- Body of an oil-filled underwater thruster. Oil pressure follows the sea, so depth doesn't load it.
- Datum: front face; the rear face is at 130 mm.
- Stator 45 x 44 mm, bonded in, from 26 to 70. Rear rotor bearing 22 x 7 mm, bonded in, from 76 to 83.
- Gearbox: 42 mm round, front face at 88, three M3 screws on a 36 mm circle, put in from the rear.
- Both end covers are 64 mm across, with 45.9 mm spigots 9 mm long, O-rings, and six M3 screws on a 55 mm circle.
- At 16 mm, 120 degrees apart: an M10 x 1.5 cable gland with an 18 mm seat, an M5 oil valve and an M5 bleed plug.
- Cradles of 32 mm radius hold it by steel bands 12 x 0.7 mm, centred at 52 and 88 or at 88 and 124.
- Thrust 130 N, torque 1.2 N m; about 36 W of motor heat. 240 a year in sea water.

Stator, bearing and gearbox must share one axis, and the heat must reach the sea. A single turned body of 6061-T6 does both.

A 12 mm bulkhead from 76 to 88 separates motor from gearbox. The motor side steps down from 46 to 45.05 mm for the stator, then through 42 mm to 22.02 mm for the bonded bearing. From the rear, a 42.05 mm pilot 6 mm deep centres the gearbox, whose screws thread into the bulkhead. An 18 mm hole passes the shaft and the oil.

Pressure doesn't set the wall; the end screws do. Between the 46 mm bore and the 64 mm outside, an M3 thread keeps at least 2.2 mm of metal on each side. The end screws start at 30 degrees, so the three side ports lie between them. Each port has a flat seat for its seal.

Three beds, about 12 mm wide and 0.7 deep, sink the bands flush and stop the can sliding under thrust. The third, which runs out at the rear face, lets one can serve both mountings. Slim cones at both mouths squeeze the O-rings in gently.

The part in build123d (millimetres):

```python
"""Thruster can."""

import math
from build123d import *

PITCH = {2.5: 0.45, 3: 0.5, 4: 0.7, 5: 0.8, 6: 1.0, 8: 1.25, 10: 1.5}
seat_play = 0.01
lead_in = 0.5
seal_lead, seal_lead_l = 0.8, 2.2  # the 20 degree cone that an O-ring or a seal's lip meets first: on the radius, and its length
port_thread = 10
band_w, band_t = 12, 0.7  # DIN 3017 worm-drive clamps
can_d = 64
can_l = 130
can_bore = 46
can_pcd = 55
can_screws = [30 + 60 * i for i in range(6)]
can_port_z, plug_angles, plug_flat, plug_flat_l = 16, (120, 240), 31, 14
port_flat = 30.5
stator_d = 45
stator_z = 26
stator_l = 44
wall_z, wall_t = 76, 12  # bulkhead between motor and gearbox
gear_d = 42
gear_pcd = 36
gear_z = wall_z + wall_t
gear_pilot_l = 6
B608, B6901, B6800 = (8, 22, 7), (12, 24, 6), (10, 19, 5)  # bore, outside, width; open bearings of clearance C3
ring_relief = 18
surge_y = -50
band_pitch = 36
surge_saddle_y = 20
can_waist, can_waist_zs = can_d - 2 * band_t, [surge_saddle_y - surge_y + (k - 0.5) * band_pitch for k in range(3)]  # beds for the clamps
DOWN = (Align.CENTER, Align.CENTER, Align.MAX)
UP = (Align.CENTER, Align.CENTER, Align.MIN)


def polar(r, angle):
    return r * math.cos(math.radians(angle)), r * math.sin(math.radians(angle))


def outline(corners, plane=Plane.XY, radius=0):
    """A face through corners (u, v) or (u, v, corner radius)."""
    spots, runs = [Vector(*c[:2]) for c in corners], []
    for k, corner in enumerate(corners):
        here, r = spots[k], corner[2] if len(corner) > 2 else radius
        back, on = (spots[k - 1] - here).normalized(), (spots[(k + 1) % len(spots)] - here).normalized()
        half = math.radians(back.get_angle(on)) / 2
        leg = r / math.tan(half)
        runs.append([here + back * leg, here + (back + on).normalized() * (r / math.sin(half) - r), here + on * leg] if r else [here])
    edges = []
    for run, after in zip(runs, runs[1:] + runs[:1]):
        if len(run) == 3:
            edges.append(Edge.make_three_point_arc(*run))
        if (after[0] - run[-1]).length > 1e-6:
            edges.append(Edge.make_line(run[-1], after[0]))
    face = Face(Wire(edges))
    return plane * (face if face.normal_at().Z > 0 else -face)


def half_section(*corners):
    """A turned piece's half section, from corners (radius, z)."""
    return outline(corners, Plane.XZ)


def rims(builder, *circles):
    """The circular edges (diameter, z) round the axis."""
    return [e for e in builder.edges().filter_by(GeomType.CIRCLE)
            if any(abs(2 * e.radius - d) < 1e-3 and (e.arc_center - Vector(0, 0, z)).length < 1e-3 for d, z in circles)]


def face_at(z, way=1):
    """The plane at z whose normal points out of the material."""
    return Plane((0, 0, z), x_dir=(1, 0, 0), z_dir=(0, 0, way))


def ring_of(z, way, pcd, angles):
    return [Plane((*polar(pcd / 2, a), z), x_dir=(1, 0, 0), z_dir=(0, 0, way)).location for a in angles]


def radial(r, z, angles):
    return [Plane((*polar(r, a), z), x_dir=(0, 0, 1), z_dir=(*polar(1, a), 0)).location for a in angles]


def evenly(count, first=0):
    return [first + 360 * i / count for i in range(count)]


def drilled(d, depth):
    Cylinder(d / 2, depth, align=DOWN, mode=Mode.SUBTRACT)


def tapped(size, depth, blind=True):
    drilled(size, depth)
    if blind:
        drilled(round(size - PITCH[size], 2), depth + 2 * PITCH[size])


def spot_face(d, height):
    Cylinder(d / 2, height, align=UP, mode=Mode.SUBTRACT)


def led_in(bore, z, way):
    """The slim cone at a bore's mouth that squeezes an O-ring as it enters."""
    end = z + way * seal_lead_l
    revolve(half_section((0, z), (bore / 2 + seal_lead, z), (bore / 2, end), (0, end)), Axis.Z, mode=Mode.SUBTRACT)


def waisted(d, z0, z1):
    revolve(half_section((d / 2, z0), (d, z0), (d, z1), (d / 2, z1)), Axis.Z, mode=Mode.SUBTRACT)


def flat_on(distance, z0, z1, angle=0):
    """Mills a flat at that distance from the axis."""
    with Locations(radial(distance, (z0 + z1) / 2, [angle])):
        Box(z1 - z0, 60, 20, align=UP, mode=Mode.SUBTRACT)


rotor_seat, prop_seat, tilt_seat = (bearing[1] + seat_play for bearing in (B608, B6901, B6800))
bonded_seat = rotor_seat + seat_play
can_waists = [[z + s * (band_w + 0.4) / 2 for s in (-1, 1)] for z in can_waist_zs]
plug_flat_zs = (can_port_z - plug_flat_l / 2, can_port_z + plug_flat_l / 2)

with BuildPart() as can:
    Cylinder(can_d / 2, can_l, align=UP)
    with Locations(face_at(0, -1)):
        for d, depth in ((can_bore, stator_z - 2), (stator_d + 0.05, stator_z + stator_l), (42, wall_z), (bonded_seat, wall_z + B608[2]), (ring_relief, gear_z)):
            drilled(d, depth)
    with Locations(face_at(can_l)):
        drilled(can_bore, can_l - gear_z - gear_pilot_l)
        drilled(gear_d + 0.05, can_l - gear_z)
    led_in(can_bore, 0, 1)
    led_in(can_bore, can_l, -1)
    chamfer(rims(can, (bonded_seat, wall_z), (gear_d + 0.05, gear_z + gear_pilot_l), (can_d, 0)), lead_in)
    for ends in can_waists:
        waisted(can_waist, *ends)
    with Locations(ring_of(0, -1, can_pcd, can_screws) + ring_of(can_l, 1, can_pcd, can_screws)):
        tapped(3, 7.5)
    with Locations(ring_of(gear_z, 1, gear_pcd, evenly(3))):
        tapped(3, wall_t, blind=False)
    with Locations(radial(port_flat, can_port_z, [0])):
        spot_face(18, 2)
        tapped(port_thread, 10, blind=False)
    for angle in plug_angles:
        flat_on(plug_flat, *plug_flat_zs, angle)
    with Locations(radial(plug_flat, can_port_z, plug_angles)):  # oil filler and bleeder
        tapped(5, 10, blind=False)

result = can.part
```
